The main case of a variable axial piston pump bolts to the drive, carries the shaft's front end and the tilting cradle, and holds mineral oil at up to 80 °C and 2 bar. Along the shaft from the mounting face it has a 100 mm pilot reaching 9 mm forward, two M12 bolts 140 mm apart at 45°, a 40 mm seal from -4 to 3 with a DIN 472 retaining ring in front of it, a 47 mm bearing cup from 6, two 17 mm wide shells of 43.8 mm outer radius centred at 72, 32.8 mm above and below the axis, each held by an M3 screw, two M18 x 1.5 drains, and at 140 a joint with four M12 screws on a 104 mm square and two 6 mm dowels, 70 mm to either side of the axis and 41 mm above it. The cradle pushes the shells forward with 25 and 10 kN, the steel shaft's bearings keep 0 to 0.05 mm of preload, and 3,000 a year are needed with no tool above €20,000.

Bearing preload must survive hot oil, and the tools must stay cheap. Both point to grey iron, sand cast round a core and then machined. Aluminium would outgrow the steel shaft by about 0.09 mm over the 134 mm from cup to joint and 60 K, which is more than the whole preload.

Two pedestals stand on the nose wall directly behind the shells, so the cradle's push goes straight into iron instead of bending a bracket. From there 35 kN returns to the joint through side walls 6 to 7 mm thick. On about 3,200 mm² that is a mean of 11 MPa.

The case is cross-shaped in section. Its walls draw in at the diagonals, which leaves room for a 26 mm socket on each mounting bolt.

A 3 mm land bored to 38 mm stops the seal on one side and the bearing cup on the other. The drain bosses are cored out from inside, so no thick lump of iron is left behind their threads.

The model, in FreeCAD:

```python
"""Housing."""

import FreeCAD as App
import Part
from FreeCAD import Vector
from math import cos, radians, sin, tan

PIVOT_X = 72
SEAM_X = 140
DRAFT = 1.5
PILOT_D, PILOT_L = 100, 9  # ISO 3019-2, 100 A2
BOLT_SPAN, BOLT_SLOT, EAR_ANGLE = 140, 14, 45
BOLT_SEAT_D, BOLT_SEAT_X = 25, 12  # spot faces for M12 washers, behind the ears
FLANGE_T, FLANGE_HALF, EAR_CORNER, FLANGE_WAIST = 15, 64, (62.5, 52), 40.5
BODY_FRONT = [(58, 0), (57.3, 26), (36.5, 38), (23, 62)]
BODY_REAR = [(84, 0), (83.2, 28), (38.5, 38.5), (32, 67)]  # the valleys leave a socket 13 of radius at the bolts
ROOM_FRONT = [(53, 0), (52.5, 20), (33, 33), (23, 55)]
ROOM_REAR = [(78, 0), (77.5, 23), (33.5, 33.5), (27, 60)]
BODY_FLARE, BODY_END = [(85.5, 0), (84.6, 33), (51, 49), (39, 73)], SEAM_X - 6
NOSE_SWELL = (0, 0.24, 0.48, 0.72, 0.91, 0.99, 1)
BODY_NOSE, ROOM_NOSE = (10, 48), (18, 50)
JOINT_OUTLINE, JOINT_T = [(86, 0), (85, 35), (47, 75)], 12
MOUTH = [(74.5, 0), (74, 17), (24, 54)]
PAD_X, PAD_Z, PAD_OUTLINE = 68, (78, -74), [(36, 0), (36, 8), (20, 22)]
PAD_HOLLOW = [(31, 0), (31, 6), (18, 17)]
DRAIN_X, DRAIN_R, DRAIN_SEAT_D, DRAIN_M, DRAIN_ANGLES = 95, 83, 31, 18, (135, 315)  # ISO 9974, M18 x 1.5
DRAIN_THREAD, DRAIN_WALL, DRAIN_HOLLOW_D = 15, 20, 34  # the bosses are cored out from within
CASE_SCREWS = [(y, z) for y in (-52, 52) for z in (-52, 52)]
CASE_M, CASE_THREAD, CASE_DRILL = 12, 21, 25
DOWELS = [(-70, 41), (70, 41)]
DOWEL_SLIP_D = 6.05
DOWEL_DEPTH = 9
SEAL_D, SEAL_X, SEAL_W = 40, -4, 7
SEAL_STOP_D = 38
GROOVE_D = 42.5
GROOVE_W = 1.85
FRONT_BEARING, FRONT_BEARING_X = (25, 47, 15, 11.5), 6
FRONT_CUP_SEAT = FRONT_BEARING[1] - 0.03
JOURNAL_R = 40
SHELL_T = 3.8
SHELL_W = 17
SHELL_Z = 32.8
FINE = 1.5  # pitch of the drain threads


def polar(r, angle):
    return r * cos(radians(angle)), r * sin(radians(angle))


def across(x, y=0, z=0):
    """A place that faces +x, with its own x along y."""
    return App.Placement(Vector(x, y, z), App.Rotation(Vector(1, 1, 1), 120))


def rounded(points, radii, place, grow=0):
    """A closed wire round the points; grow sets convex round corners further out."""
    points = [Vector(u, v, 0) for u, v in points]
    runs = []
    for before, p, after, r in zip(points[-1:] + points[:-1], points, points[1:] + points[:1], radii):
        a, b = (before - p).normalize(), (after - p).normalize()
        if (a + b).Length < 1e-6:  # no corner here
            continue
        if r:
            half = a.getAngle(b) / 2
            centre = p + (a + b).normalize() * (r / sin(half))
            arc = [p + a * (r / tan(half)), centre + (p - centre).normalize() * r, p + b * (r / tan(half))]
            runs.append([place.multVec(centre + (q - centre) * (1 + grow / r)) for q in arc])
        else:
            runs.append([place.multVec(p)])
    edges = []
    for run, following in zip(runs, runs[1:] + runs[:1]):
        if len(run) == 3:
            edges.append(Part.Arc(*run).toShape())
        edges.append(Part.LineSegment(run[-1], following[0]).toShape())
    return Part.Wire(edges)


def outline(quarter, corner, place, grow=0):
    """A quarter outline mirrored both ways, with round corners."""
    half = quarter + [(-u, v) for u, v in quarter[::-1]]
    points = half + [(u, -v) for u, v in half[::-1] if v]
    return rounded(points, [corner if abs(v) > 1 else 0 for u, v in points], place, grow)


def slot(place, span, width):
    """A slot whose first centre is the origin of the place, and its second lies at span along x."""
    r = width / 2
    points = ((0, -r), (span, -r), (span + r, 0), (span, r), (0, r), (-r, 0))
    a, b, c, d, e, f = [place.multVec(Vector(u, v, 0)) for u, v in points]
    return Part.Wire([
        Part.LineSegment(a, b).toShape(),
        Part.Arc(b, c, d).toShape(),
        Part.LineSegment(d, e).toShape(),
        Part.Arc(e, f, a).toShape(),
    ])


def turned(profile):
    """A lathe solid through points (diameter, z)."""
    points = [(0, profile[0][1])] * (profile[0][0] > 0) + profile + [(0, profile[-1][1])]
    section = Part.makePolygon([Vector(d / 2, 0, z) for d, z in points + points[:1]])
    return Part.Face(section).revolve(Vector(0, 0, 0), Vector(0, 0, 1), 360)


def drilled(d, depth):
    """A blind hole with the drill's point, down from z = 0."""
    return turned([(0, -depth - 0.18 * d), (d, -depth), (d, 0)])


def tapped(m, pitch, thread, depth):
    return drilled(m - pitch, depth).fuse(Part.makeCylinder(m / 2, thread, Vector(0, 0, -thread)))


def spot_face(d):
    return Part.makeCylinder(d / 2, 3)


def blended(body, boss, radius):
    """The body with a boss, and a fillet along the new edges where they meet."""
    joined = body.fuse(boss).removeSplitter()
    old = Part.Compound(body.Edges + boss.Edges)
    seam = []
    for e in joined.Edges:
        middle = e.valueAt((e.FirstParameter + e.LastParameter) / 2)
        if Part.Vertex(middle).distToShape(old)[0] > 1e-3:
            seam.append(e)
    return joined.makeFillet(radius, seam)


def swelling(front, rear, nose, end, corner):
    """The case's cross-shaped section, swelling from the flange and running on to the joint."""
    step = (nose[1] - nose[0]) / (len(NOSE_SWELL) - 1)
    sections = []
    for k, t in enumerate(NOSE_SWELL):
        quarter = [(a + t * (c - a), b + t * (d - b)) for (a, b), (c, d) in zip(front, rear)]
        sections.append(outline(quarter, corner, across(nose[0] + k * step)))
    body = Part.makeLoft(sections, True, False, False, 8)
    cap = max(body.Faces, key=lambda f: f.CenterOfMass.x)
    return body.fuse(cap.extrude(Vector(end - nose[1], 0, 0))).removeSplitter()


def pad(z, quarter):
    inner = z - 16 if z > 0 else z + 16
    boss = Part.makeLoft([
        outline(quarter, 6, App.Placement(Vector(PAD_X, 0, z), App.Rotation())),
        outline(quarter, 6, App.Placement(Vector(PAD_X, 0, inner), App.Rotation()), 16 * tan(radians(22))),
    ], True, True)
    return boss.makeFillet(3, [e for e in boss.Edges if abs(e.CenterOfMass.z - z) < 1e-4])


def drain_face(angle, u=0, v=0, w=0):
    """The place of a drain's seat, facing outwards, moved by u, v, w in its own frame."""
    seat = App.Placement(Vector(DRAIN_X, *polar(DRAIN_R, angle)), App.Rotation(Vector(1, 0, 0), angle - 90))
    return seat * App.Placement(Vector(u, v, w), App.Rotation())


def drain_boss(angle):
    face = drain_face(angle, 0, 0, 0.5)
    boss = Part.makeLoft([
        slot(face, 60, DRAIN_SEAT_D + 4),
        slot(drain_face(angle, 32 - 52 / 2, -5.5, 0.5 - 30), 52, 88),
    ], True, True)
    to_face = face.inverse()
    boss = boss.makeFillet(2, [e for e in boss.Edges if abs(to_face.multVec(e.CenterOfMass).z) < 1e-4])
    return boss.cut(Part.makeBox(100, 400, 400, Vector(BODY_END, -200, -200)))


def screw_boss():
    y, z = CASE_SCREWS[-1]
    sections = []
    for x, r, drop in ((SEAM_X - 34, 6, 9), (SEAM_X - 24, 11, 0), (BODY_END, 11, 0)):
        points = [(y + r + 1, 28), (y + r, z + r - drop), (y - 26, z + r - drop), (y - 26, 28)]
        sections.append(rounded(points, (0, r, 0, 0), across(x)))
    return Part.makeLoft(sections, True, True).removeSplitter()


def cast_flange(plate, x, thickness, corner):
    """A flange that grows from its machined face at x, with a round edge and draft on its back."""
    way = 1 if thickness > 0 else -1
    plate = plate.makeFillet(corner, [e for e in plate.Edges if abs(e.CenterOfMass.x - x - thickness) < 1e-4])
    # the back falls away from the parting on both sides
    back, fall = x + thickness - way / 10, way * 100 * tan(radians(DRAFT))
    points = [(x - way, -100), (back - fall, -100), (back, 0), (back - fall, 100), (x - way, 100), (x - way, -100)]
    drafted = Part.Face(Part.makePolygon([Vector(a, -100, b) for a, b in points])).extrude(Vector(0, 200, 0))
    return plate.common(drafted)


def flange_plate():
    (u, v), w = EAR_CORNER, FLANGE_WAIST
    edges = []
    for k in (1, -1):
        run = [Vector(0, k * y, k * z) for y, z in ((FLANGE_HALF, 0), (u, v), (v, u), (0, FLANGE_HALF))]
        edges += [Part.LineSegment(a, b).toShape() for a, b in zip(run, run[1:])]
        edges.append(Part.Arc(run[-1], Vector(0, -k * w, k * w), Vector(0, -k * FLANGE_HALF, 0)).toShape())
    plate = Part.Face(Part.Wire(edges)).extrude(Vector(FLANGE_T, 0, 0))
    return plate.makeFillet(8, [e for e in plate.Edges if e.BoundBox.XLength > FLANGE_T / 2])


def housing_outside():
    case = swelling(BODY_FRONT, BODY_REAR, BODY_NOSE, BODY_END, 7)
    for boss in (*map(drain_boss, DRAIN_ANGLES), screw_boss(), screw_boss().rotated(Vector(0, 0, 0), Vector(1, 0, 0), 180)):
        case = blended(case, boss, 5)
    for z in PAD_Z:
        case = blended(case, pad(z, PAD_OUTLINE), 3)
    flare = Part.makeLoft([
        outline([(y - 1, max(z - 1, 0)) for y, z in BODY_REAR], 7, across(SEAM_X - JOINT_T - 8)),
        outline(BODY_FLARE, 7, across(SEAM_X - JOINT_T + 4)),
    ], True, True)
    neck_r, neck_l = PILOT_D / 2 + 6, BODY_NOSE[1] - 8
    neck = Part.makeCone(neck_r, neck_r - neck_l * tan(radians(6)), neck_l, Vector(1, 0, 0), Vector(1, 0, 0))
    joint_plate = Part.Face(outline(JOINT_OUTLINE, 12, across(SEAM_X))).extrude(Vector(-JOINT_T - 1, 0, 0))
    for piece in (flare, neck, cast_flange(flange_plate(), 0, FLANGE_T, 3), cast_flange(joint_plate, SEAM_X, -JOINT_T - 1, 5)):
        case = case.fuse(piece).removeSplitter()
    return case


def housing_room():
    """What the core leaves hollow: the case, narrowed at its mouth, round two pedestals for the cradle."""
    room = swelling(ROOM_FRONT, ROOM_REAR, ROOM_NOSE, SEAM_X - JOINT_T, 6)
    pieces = [pad(z * 0.91, PAD_HOLLOW) for z in PAD_Z]
    for angle in DRAIN_ANGLES:
        r = DRAIN_HOLLOW_D / 2
        start = Vector(DRAIN_X, *polar(DRAIN_R - DRAIN_WALL, angle))
        pieces.append(Part.makeCone(r, r + 24 * tan(radians(20)), 24, start, Vector(0, *polar(-1, angle))))
    pieces.append(Part.Face(outline(MOUTH, 8, across(SEAM_X - JOINT_T))).extrude(Vector(JOINT_T + 4, 0, 0)))
    for piece in pieces:
        room = room.fuse(piece).removeSplitter()
    quarter = [(45 / 2, (SHELL_W - 1) / 2)]
    for z in (SHELL_Z + 0.5, -SHELL_Z - 0.5):
        pedestal = Part.makeLoft([
            outline(quarter, 3, across(ROOM_NOSE[0] - 1, -4, z)),
            outline(quarter, 3, across(ROOM_NOSE[0] - 1 + 24, -4, z), -24 * tan(radians(DRAFT))),
        ], True, True)
        room = room.cut(pedestal)
    return room.removeSplitter()


def placed(shape, place):
    return shape.transformed(place.toMatrix())


housing = housing_outside()
pilot = turned([(PILOT_D - 2, -PILOT_L), (PILOT_D, 1 - PILOT_L), (PILOT_D, 1)])
housing = housing.fuse(placed(pilot, across(0))).removeSplitter()
housing = housing.cut(housing_room()).removeSplitter()

groove = SEAL_X - GROOVE_W
bore = [(SEAL_D + 2, -PILOT_L), (SEAL_D, 1 - PILOT_L), (SEAL_D, groove), (GROOVE_D, groove), (GROOVE_D, SEAL_X), (SEAL_D, SEAL_X),
        (SEAL_D, SEAL_X + SEAL_W), (SEAL_STOP_D, SEAL_X + SEAL_W), (SEAL_STOP_D, FRONT_BEARING_X), (FRONT_CUP_SEAT, FRONT_BEARING_X), (FRONT_CUP_SEAT, ROOM_NOSE[0] + 1)]
cuts = [placed(turned(bore), across(0))]
for x, width in ((0, BOLT_SLOT), (BOLT_SEAT_X, BOLT_SEAT_D)):
    for angle in (EAR_ANGLE, EAR_ANGLE + 180):
        ear = App.Placement(Vector(*polar(BOLT_SPAN / 2, angle), 0), App.Rotation(Vector(0, 0, 1), angle))
        cuts.append(Part.Face(slot(across(x) * ear, 20, width)).extrude(Vector(FLANGE_T - x, 0, 0)))
for z in (SHELL_Z, -SHELL_Z):
    cradle = Part.makeCylinder(JOURNAL_R + SHELL_T, SHELL_W + 1, Vector(0, 0, -(SHELL_W + 1) / 2), Vector(0, 0, 1), 80)
    cuts.append(placed(cradle, App.Placement(Vector(PIVOT_X, 0, z), App.Rotation(Vector(0, 0, 1), 141))))
    cuts.append(placed(tapped(3, 0.5, 12, 14), across(PIVOT_X - JOURNAL_R, 0, z)))
for angle in DRAIN_ANGLES:
    cuts.append(placed(spot_face(DRAIN_SEAT_D), drain_face(angle)))
    cuts.append(placed(tapped(DRAIN_M, FINE, DRAIN_THREAD, DRAIN_WALL + 2), drain_face(angle)))
for y, z in CASE_SCREWS:
    cuts.append(placed(tapped(CASE_M, 1.75, CASE_THREAD, CASE_DRILL), across(SEAM_X, y, z)))
for y, z in DOWELS:
    cuts.append(placed(drilled(DOWEL_SLIP_D, DOWEL_DEPTH - 2), across(SEAM_X, y, z)))
for tool in cuts:
    housing = housing.cut(tool)

result = housing.removeSplitter()
Part.show(result)
```
